Stones and clippings must not fly out under the ends of a mower deck, yet grass has to get in. This part closes the gap below the steel lip at each end of the deck; 400 a year.

Heights are from the blades' plane. The lip is 619 mm wide and ends 30 mm above that plane. Seven M6 screws, 90 mm apart, stand in it 44 mm above the plane, with a steel clamping strip 26 mm high over them. The lip's outer face, on which the part lies, is 35 mm outside the circle of the blade tips, which run at 90 m/s. A steel bar 20 mm thick guards each end: its axis runs across 49 mm outside that face and 3 mm above the blades' plane, and its sides run back along the deck's walls, 608 mm apart where they pass the part.

The part has to reach the blades' plane, give way to grass and spring back. However it folds, it must not touch a blade. It meets sun, wet and grit.

Something that yields to grass and still slows a stone should be tough rubber. I take natural rubber, 6 mm thick, for its resistance to tearing and wear, in a black grade with antiozonant, since plain natural rubber cracks in the sun.

The flap alone doesn't stop every stone. One of 20 g at the tips' speed carries 81 J, and a 50 mm width of the free rubber weighs only about 10 g, so it swings out and the stone flies on. The bar outside it catches stones at the blades' height, but between the bar's top and the lip 17 mm are left to the rubber alone. Before the machine is sold, a thrown-object test of the whole deck must show what still gets out. If stones do, a row of short steel chains must hang outside the flap, no lower than its edge, and the test be run again. Until it is passed, the blades may turn only with everyone behind cover that stops such a stone: stones leave the tips' circle at a tangent, and so fly far aside of the deck's ends too.

The free length is the size that matters. The flap ends 4 mm below the blades' plane, so 34 mm hang free under the lip. The tips pass 35 mm inside the lip's face, so even folded straight inward the flap stays clear. The margin is small, and a longer flap must not be fitted.

Above the lip's edge the rubber continues to the top of the clamping strip, which makes it 61 mm high in all. It is 604 mm wide, about 8 mm short of the lip at each end, and so hangs between the bar's sides with 2 mm to spare at each. Seven 6.6 mm holes match the screws, and the corners are rounded to 6 mm so that no tear starts there. A steel-rule die cuts outline and holes in one stroke and costs little.

CAD program (CadQuery, mm):

```python
"""Flap. y = 0 is the line of the screws, y points up, and the face at z = 0 lies on the lip.
SKIRT_Z and FLAP_BOLT_Z are heights over the ground, with the blades' plane at 70."""

import cadquery as cq

CLEAR = {3: 3.4, 4: 4.5, 5: 5.5, 6: 6.6, 8: 9, 10: 11, 12: 13.5, 16: 17.5}
SKIRT_Z = 66
FLAP_W = 604
FLAP_T = 6
FLAP_BOLTS = 7
FLAP_STEP = 90
FLAP_BOLT_Z = 114
STRIP_H = 26

FLAP_BOLTS_Y = [FLAP_STEP * (k - (FLAP_BOLTS - 1) / 2) for k in range(FLAP_BOLTS)]

flap = (
    cq.Workplane("XY")
    .moveTo(-FLAP_W / 2, SKIRT_Z - FLAP_BOLT_Z)
    .lineTo(FLAP_W / 2, SKIRT_Z - FLAP_BOLT_Z)
    .lineTo(FLAP_W / 2, STRIP_H / 2)
    .lineTo(-FLAP_W / 2, STRIP_H / 2)
    .close()
    .extrude(FLAP_T)
    .edges("|Z")
    .fillet(6)
)
flap = flap.cut(
    cq.Workplane("XY", origin=(0, 0, -1))
    .pushPoints([(y, 0) for y in FLAP_BOLTS_Y])
    .circle(CLEAR[6] / 2)
    .extrude(FLAP_T + 2)
)

result = flap
```
